A cast pipe elbow forms the shoulder of a robot arm. Please design the cap that closes its access opening and completes its round skin.

The skin is a 90 mm pipe, bent 90° on a 66 mm centre radius. Datum: where the axes of legs A and B cross. The field to cover lies on the outside of the bend. It runs 75 mm along A, up to 4 mm inside A's axis, and 52 mm along B, up to 9 mm inside B's axis. Its corners have radii of 20 mm at A's end, 30 mm in the crook and 4 mm at B's end. For draft, the field widens by 1° to each side of the bend's middle plane. There the raw casting lies 3 mm under the skin, with a 2 mm fillet at the foot of the step all round and a large hatch in the middle.

At A's end are three M2.5 threads parallel to A, 41.5 mm from its axis, at 0 and ±45° from the outermost line. Each has a 5 mm spot face 1.5 deep, and 9 mm grooves run from them under the cap. On B's outermost line, 40 mm up, an M3 thread sits on a face 3.5 mm below the skin.

Hands may push with 140 N. We build 200 a year, and depots replace scratched caps.

At 200 a year a double-curved cap doesn't repay a mould, so it is printed in PA12 and painted.

The skin is 2.2 mm thick. With the casting 3 mm down, that leaves 0.8 mm for the roughness of raw metal. The outline stays 2 mm from the step, as far as the fillet at its foot reaches, so the skin's sharp inner edge has the 0.8 there too. With only 0.8 from the step, that edge would have 0.3 mm to the fillet at A's end and less beside the tongue. The price is a seam that shows 2 mm wide. Under a hard push the skin comes to rest on the casting, except over the hatch, where it must span by itself. That spot needs a push test.

Because the casting is rough, the cap doesn't locate on it. Three 4.7 mm pegs stand in the machined 5 mm spot faces instead. M2.5 × 20 screws run through them with 15 mm of grip. Their pockets open outward, so screw and key can enter from the side.

The tongue along leg B would otherwise lift. One countersunk M3 holds it, on a boss that reaches down to the machined face 3.5 mm below the skin.

The part in FreeCAD (millimetres):

```python
"""Shoulder cap."""

import math

import FreeCAD as App
import Part
from FreeCAD import Vector

J1_SEAM, J2_HEIGHT = 156, 228  # above the robot's mounting face
J2_SEAM = 146
SEAM = 0.5  # running gap between two links
BIG = 45
CLEAR = {2.5: 2.9, 3: 3.4, 5: 5.5, 8: 9}
SUNK_HEAD = 6.72  # ISO 10642 M3
COVER_HOLE = 3.1  # ISO 273 coarse, for M2.5

SKIN = 2.2
LUG = 8
POCKET = 5
SCREW_IN = 3.5

BEND = 66
LEG_Y, LEG_Z = J2_SEAM - SEAM, J2_HEIGHT - J1_SEAM - SEAM
EDGE, STEP, TONGUE, TIP = 75, 4, 9, 52
GRIP = 15  # of the cap's screws
CORNERS = (20, 30, 4)  # radii of the cap's outline

CAP_SCREWS = (-45, 0, 45)
DOME = 3
DOME_PLAY = 2  # from the casting's step to the outline, so that the skin's inner edge clears the 2 mm fillet at the step's foot
DOME_DRAFT = 1
PEG_SINK = 1.5
TONGUE_SCREW_IN = 12
TONGUE_SPOT_L = 0.5
RADIAL_SINK = 0.4
PEG_PLAY = 0.3


def slot(width, z, length):
    """A slot along z, from the screw's axis out toward +x."""
    r = width / 2
    a, b = Vector(0, r, z), Vector(0, -r, z)
    c, d = Vector(POCKET, -r, z), Vector(POCKET, r, z)
    wire = Part.Wire([
        Part.Arc(a, Vector(-r, 0, z), b).toShape(),
        Part.LineSegment(b, c).toShape(),
        Part.Arc(c, Vector(POCKET + r, 0, z), d).toShape(),
        Part.LineSegment(d, a).toShape(),
    ])
    return Part.Face(wire).extrude(Vector(0, 0, length))


def screw_slot(grip, length=70):
    """A cover screw's hole along z from the joint face, and the pocket over its head, open toward +x."""
    return Part.makeCylinder(COVER_HOLE / 2, grip).fuse(slot(POCKET, grip, length))


def sunk_hole():
    """For a countersunk M3 in a round wall, from z = 0 down."""
    mouth = SUNK_HEAD + 2 * RADIAL_SINK
    foot = (CLEAR[3] - mouth) / 2
    sink = Part.makeCone(CLEAR[3] / 2, mouth / 2 + 1, 1 - foot, Vector(0, 0, foot))
    return sink.fuse(Part.makeCylinder(CLEAR[3] / 2, foot + 6, Vector(0, 0, -6)))


def lug(length):
    """The stock round a cover screw, run out into the wall at +x."""
    return slot(LUG, -length / 2, length)


def pipe(radius):
    centre, axis = Vector(0, -BEND, BEND), Vector(-1, 0, 0)
    circle = Part.Circle(Vector(0, 0, BEND), Vector(0, 0, 1), radius)
    section = Part.Face(Part.Wire(circle.toShape()))
    elbow = section.revolve(centre, axis, 90)
    leg_z = section.extrude(Vector(0, 0, LEG_Z - BEND))
    leg_y = section.rotated(centre, axis, 90).extrude(Vector(0, BEND - LEG_Y, 0))
    return elbow.multiFuse([leg_z, leg_y])


def cap_outline(x, play, far):
    """The cap's side view at x, wider with the draft."""
    grow = abs(x) * math.tan(math.radians(DOME_DRAFT)) - play
    edge, step, tongue, tip = EDGE + grow, STEP + grow, TONGUE + grow, TIP + grow
    far = far + grow
    r1, r2, r3 = CORNERS[0] + grow, CORNERS[1] - grow, CORNERS[2] + grow
    s = 1 - math.sqrt(0.5)

    def line(a, b):
        return Part.LineSegment(Vector(x, *a), Vector(x, *b)).toShape()

    def arc(a, b, c):
        return Part.Arc(Vector(x, *a), Vector(x, *b), Vector(x, *c)).toShape()

    return Part.Wire([
        line((-edge, -far), (-edge, step - r1)),
        arc((-edge, step - r1), (-edge + r1 * s, step - r1 * s), (-edge + r1, step)),
        line((-edge + r1, step), (-tongue - r2, step)),
        arc((-tongue - r2, step), (-tongue - r2 * s, step + r2 * s), (-tongue, step + r2)),
        line((-tongue, step + r2), (-tongue, tip - r3)),
        arc((-tongue, tip - r3), (-tongue + r3 * s, tip - r3 * s), (-tongue + r3, tip)),
        line((-tongue + r3, tip), (far, tip)),
        line((far, tip), (far, -far)),
        line((far, -far), (-edge, -far)),
    ])


def cap_zone(play, far=60):
    """A cast seam has draft, and play all round."""
    right, left = [
        Part.makeLoft([cap_outline(0, play, far), cap_outline(x, play, far)], True, True)
        for x in (far, -far)
    ]
    return right.fuse(left)


def cap_screws():
    """Each lengthwise screw's place on the seam: z toward its head, x outward."""
    r, lean = BIG - SCREW_IN, math.tan(math.radians(DOME_DRAFT))
    along, places = Vector(0, 1, 0), []
    for a in CAP_SCREWS:
        x, z = math.sin(math.radians(a)), -math.cos(math.radians(a))
        out = Vector(x, 0, z)
        turn = App.Rotation(out, along.cross(out), along, "ZXY")
        places.append(App.Placement(Vector(r * x, -EDGE - abs(r * x) * lean, r * z), turn))
    return places


def cap_seats():
    sink = App.Placement(Vector(0, 0, -PEG_SINK), App.Rotation())
    return [at * sink for at in cap_screws()]


def tongue_screw():
    """Its place on the cap's skin: z outward."""
    lean = math.degrees(math.asin((BEND - TIP + TONGUE_SCREW_IN) / (BEND + BIG)))
    turn = App.Rotation(Vector(1, 0, 0), -90 - lean)
    return App.Placement(Vector(0, -BEND, BEND) + turn.multVec(Vector(0, 0, BEND + BIG)), turn)


def placed(shape, at):
    return shape.transformed(at.toMatrix())


def cap_room():
    return pipe(BIG - SKIN).cut([placed(lug(4 * BIG), at) for at in cap_screws()])


cap = pipe(BIG).common(cap_zone(DOME_PLAY)).cut(cap_room())

pegs = [placed(Part.makeCylinder((POCKET - PEG_PLAY) / 2, GRIP - 0.5), at) for at in cap_seats()]
spot = placed(Part.makeCylinder(LUG / 2, SKIN, Vector(0, 0, -DOME - TONGUE_SPOT_L)), tongue_screw())
cap = cap.multiFuse(pegs + [spot])

cap = cap.cut(placed(sunk_hole(), tongue_screw()))
cap = cap.cut([placed(screw_slot(GRIP), at) for at in cap_seats()])

result = cap
Part.show(result)
```
